In a compact rotary drive a shaft of 25 mm runs in two angular contact bearings, 25 x 47 x 12 mm, mounted back to back with a 6 mm gap. This ring keeps their inner rings apart, and a second ring does the same for the outer rings, from 41 mm diameter outwards. The preload depends on both rings being equally wide. The outer rings and their spacer lie between a lip and a circlip, whose groove has 0.1 mm to spare. An M8 screw clamps the inner rings and this part with about 15 kN. The bearings' inner rings have a shoulder 32 mm in diameter, and grease is sealed in. 120 a year.

Preload lives in a few thousandths of a millimetre here, so width matters far more than diameter. The ring is turned from C45, and both faces are then ground to 6 mm together with the outer ring of the same drive. The two are equal within 0.005 mm and stay together as a pair; the exact width may stray from 6 mm by 0.05 mm as long as they match, so that the circlip still enters its groove.

The bore is 25.2 mm, so the ring slips over the shaft and lies flat against the bearings without being steered by the seat. Its outside of 31 mm stays within the inner rings' 32 mm shoulder and well clear of the outer ring's spacer. Chamfers of 0.3 mm keep burrs off the faces. They leave a flat face of 203 mm². The corners of the bearings' bores, up to 1 mm wide, take away some of it: at least 153 mm² touches, from 27 to 30.4 mm diameter, and 15 kN presses on it with at most 98 MPa, which C45 bears easily.

CAD program (CadQuery, mm):

```python
"""Inner spacer."""

import cadquery as cq

SHAFT_D = 25
SHAFT_COLLAR = 31
BEARING_GAP = 6

result = (
    cq.Workplane("XY")
    .circle(SHAFT_COLLAR / 2)
    .circle((SHAFT_D + 0.2) / 2)
    .extrude(BEARING_GAP)
    .faces("<Z or >Z")
    .edges()
    .chamfer(0.3)
)
```
